On each side of a tracked carrier a free roller presses on the outside of the upper track run and turns it down under the load deck. We make 80 of these rollers a year.

Datum: the roller's axis and the track's middle plane. The tread passes 21 mm below the axis. The track is 85 mm wide, and its tread has gaps between the blocks at the middle and 22.7 mm to each side. Side plates stand 47.5 mm from the middle. The roller turns on two sealed 6202 bearings (15 x 35 x 11), whose outer faces are 37.5 mm from the middle.

At the motor's peak the track presses on it with 1,500 N. It turns at up to about 380 rpm, in mud and grit, and the tread's hard dirt rubs on it.

The tread's distance sets the diameter at 42 mm. Around a 35 mm bearing that leaves a wall of 3.5 mm. In nylon so thin a wall would loosen its grip as it warms, so the roller is S235, turned from thick-walled tube.

It is 85 mm long, as wide as the track, with 5 mm free to each side plate. The bearing seats are bored 0.012 mm under size for a light press. Each ends at a 2.5 mm shoulder. The bearings sit 5 mm inside the ends, where the roller's rim shields them from some of the dirt.

Each bearing carries 750 N, well within a 6202's rating. Between the seats the wall is 6 mm.

Three grooves, 3 mm wide and 0.8 deep, run where the tread has its gaps and the roller carries nothing. The outside is powder coated and the seats are masked.

CAD program (CadQuery, mm):

```python
"""Hold-down roller."""

import cadquery as cq

LEAD_IN = 0.5
TRACK_W = 85
BLOCK_W = 14
PLATE_GAP = 95
HOLD_DOWN_D = 42
B6202 = (15, 35, 11, 21.4)
SLEEVE_L = 10
BEARING_OUT = PLATE_GAP / 2 - SLEEVE_L
SEAT_PLAY, SHOULDER_H = 0.2, 2.5
NYLON_PRESS = 0.08
METAL_PRESS = 0.012
HOLD_DOWN_GROOVE = (3, 0.8)
BLOCK_PITCH = (TRACK_W - BLOCK_W) / 3 - 1


def half_section(points):
    """The half section (radius, z) of a round piece."""
    return cq.Workplane("XZ").polyline(points).close()


def both_ends(half):
    """A half section from its upper half."""
    return half + [(r, -z) for r, z in half[::-1]]


def wheel_bore(width, bearing, press=NYLON_PRESS):
    """Upper half of a wheel's bore: the shoulder, and the seat with its lead-in."""
    seat, floor = (bearing[1] - press) / 2, BEARING_OUT - bearing[2] - SEAT_PLAY
    return [(seat + LEAD_IN, width / 2), (seat, width / 2 - LEAD_IN), (seat, floor), (seat - SHOULDER_H, floor)]


r, (wide, deep) = HOLD_DOWN_D / 2, HOLD_DOWN_GROOVE
roller = half_section(
    both_ends([(r, TRACK_W / 2 - 1), (r - 1, TRACK_W / 2), *wheel_bore(TRACK_W, B6202, METAL_PRESS)])
).revolve(360, (0, 0, 0), (0, 1, 0))

grooves = (  # between the paths of the tread blocks
    cq.Workplane("XZ")
    .pushPoints([(r, k * BLOCK_PITCH) for k in (-1, 0, 1)])
    .rect(2 * deep, wide)
    .revolve(360, (0, 0, 0), (0, 1, 0))
)

result = roller.cut(grooves)
```
